We need the front and top skin of a small tracked robot's hull, one piece a year. Datum: x from the centreline, y back from the nose, z up from the ground.

- Side plates: inner faces at x ±102. Their edge runs from y 5, z 64 up to z 158, slopes to y 50, z 213, then runs level. M3 screws come through them at y 151 and 200, z 201.
- Floor pan: its front lip stands behind the nose from y 1, with M3 threads at x ±65, z 81.
- Tow lugs: M4 screws at x ±42, z 117 and 131, the lower from behind into the lug, the upper through the lug into a thread in the floor pan's lip; either lug alone may pull forward with 150 N.
- Rear cover: starts at y 292, z 215, flush with the deck.
- Battery: in its cradle, 82 wide over the ears and 156 long, centred at y 172, it lifts out upward. A lid closes over it with four M3 screws on a 146 × 168 grid.

It gets wet, and hands touch every edge.

One folded sheet can make nose, slope and top without a seam between them. I take 1 mm galvanised steel, laser-cut and bent, which needs no tooling for a single piece.

The top lies at z 215 and ends at y 291.7, so 0.3 mm is left to the cover. The battery opening is 130 × 160 mm, which leaves the cradle 2 mm at each end and a 35 mm strip of deck on each side.

A flange 22 mm deep is folded down along each strip, from y 92 to 244, with its outer face at x ±102 against the side plate. It stiffens the strip and takes the side screws. The sheet is too thin to tap, so these holes and the lid's are 4.2 mm, for M3 clinch nuts. Nose and lug holes are plain clearance.

The cut edges of the outline and the battery opening are broken by 0.2 mm on both faces, with a brush while the blank is still flat. The screw holes stay as cut: a clinch nut grips in the metal at the hole's edge, and the plain holes in the nose are covered by screw heads and lugs.

The part in CadQuery (millimetres):

```python
"""Deck."""

import cadquery as cq

CLEAR = {2.2: 2.5, 2.9: 3.2, 3: 3.4, 4: 4.5, 5: 5.5, 6: 6.6, 8: 9}  # clearance holes
CLINCH_HOLE = {3: 4.2, 4: 5.4}
SHEET_BREAK = 0.2
SKIN = 1
SKIN_BEND = 1
HULL_X = 102  # inner faces of the hull sides
SKIN_X = HULL_X - SKIN - SKIN_BEND
FLOOR_Z = 64
NOSE_Z = 160
DECK_Z = 215
DECK_Y = 45
COVER_Y = 292
DECK_FLANGE_Y, DECK_FLANGE = (92, 244), 22
DECK_SCREWS = [(151, 201), (200, 201)]  # y, z
NOSE_SCREW_X, NOSE_SCREW_Z = 65, 81
HATCH_Y = 172
HATCH_SCREWS = (146, 168)
HATCH_OPENING = (130, 160)
LUG_X = 42
LUG_Z = 117
LUG_SCREW_UP = 14


def folded(section, line, t, r):
    """The section of a folded sheet whose metal lies to the right of the line; every fold turns right."""
    points = [cq.Vector(*p) for p in line]
    rights = [cq.Vector((b - a).y, -(b - a).x).normalized() for a, b in zip(points, points[1:])]
    bends = [
        (p + (a + b) * ((r + t) / (1 + a.dot(b))), a, (a + b).normalized(), b)
        for p, a, b in zip(points[1:], rights, rights[1:])
    ]
    section = section.moveTo(*line[0])
    for centre, a, middle, b in bends:
        start = centre - a * (r + t)
        section = section.lineTo(start.x, start.y).threePointArc(
            centre - middle * (r + t), centre - b * (r + t)
        )
    end = points[-1] + rights[-1] * t
    section = section.lineTo(*line[-1]).lineTo(end.x, end.y)
    for centre, a, middle, b in reversed(bends):
        start = centre - b * r
        section = section.lineTo(start.x, start.y).threePointArc(centre - middle * r, centre - a * r)
    end = points[0] + rights[0] * t
    return section.lineTo(end.x, end.y).close()


def break_cut_edges(edges):
    """Chamfers the cut edges of the skin, on both faces; they are brushed so by hand, before it is folded"""
    return edges.filter(lambda e: abs(e.Length() - SKIN) > 0.001).chamfer(SHEET_BREAK)


def side_flanges(z, span, deep):
    """The pair of flanges that are folded down from a face of the skin, inside the hull sides."""
    start, end = span
    flange = folded(
        cq.Workplane("XZ", origin=(0, end, z)),
        [(SKIN_X - 5, 0), (HULL_X, 0), (HULL_X, -deep)],
        SKIN,
        SKIN_BEND,
    ).extrude(end - start)
    flange = break_cut_edges(flange.faces("<X or <Z or <Y or >Y").edges())
    return flange.mirror("YZ", union=True)


deck = folded(
    cq.Workplane("YZ"),
    [(0, FLOOR_Z), (0, NOSE_Z), (DECK_Y, DECK_Z), (COVER_Y - 0.3, DECK_Z)],
    SKIN,
    SKIN_BEND,
).extrude(SKIN_X, both=True)
deck = break_cut_edges(deck.faces("<X or >X or <Z or >Y").edges())

hatch = (
    cq.Workplane("XY", origin=(0, HATCH_Y, DECK_Z - SKIN))
    .box(*HATCH_OPENING, SKIN, centered=(True, True, False))
    .edges("|Z")
    .fillet(8)
)
deck = deck.cut(hatch)
around_hatch = cq.selectors.BoxSelector(
    (-HATCH_OPENING[0] / 2 - 1, HATCH_Y - HATCH_OPENING[1] / 2 - 1, DECK_Z - SKIN - 1),
    (HATCH_OPENING[0] / 2 + 1, HATCH_Y + HATCH_OPENING[1] / 2 + 1, DECK_Z + 1),
)
deck = break_cut_edges(deck.edges(around_hatch))

deck = deck.union(side_flanges(DECK_Z, DECK_FLANGE_Y, DECK_FLANGE))

hatch_holes = (
    cq.Workplane("XY", origin=(0, HATCH_Y, DECK_Z))
    .rarray(*HATCH_SCREWS, 2, 2)
    .circle(CLINCH_HOLE[3] / 2)
    .extrude(-SKIN)
)
flange_holes = (
    cq.Workplane("YZ")
    .pushPoints(DECK_SCREWS)
    .circle(CLINCH_HOLE[3] / 2)
    .extrude(HULL_X, both=True)
)
nose_holes = (
    cq.Workplane("XZ")
    .pushPoints([(side * NOSE_SCREW_X, NOSE_SCREW_Z) for side in (-1, 1)])
    .circle(CLEAR[3] / 2)
    .extrude(-SKIN)
)
lug_holes = (
    cq.Workplane("XZ")
    .pushPoints([(side * LUG_X, LUG_Z + up) for side in (-1, 1) for up in (0, LUG_SCREW_UP)])
    .circle(CLEAR[4] / 2)
    .extrude(-SKIN)
)

result = deck.cut(hatch_holes).cut(flange_holes).cut(nose_holes).cut(lug_holes)
```
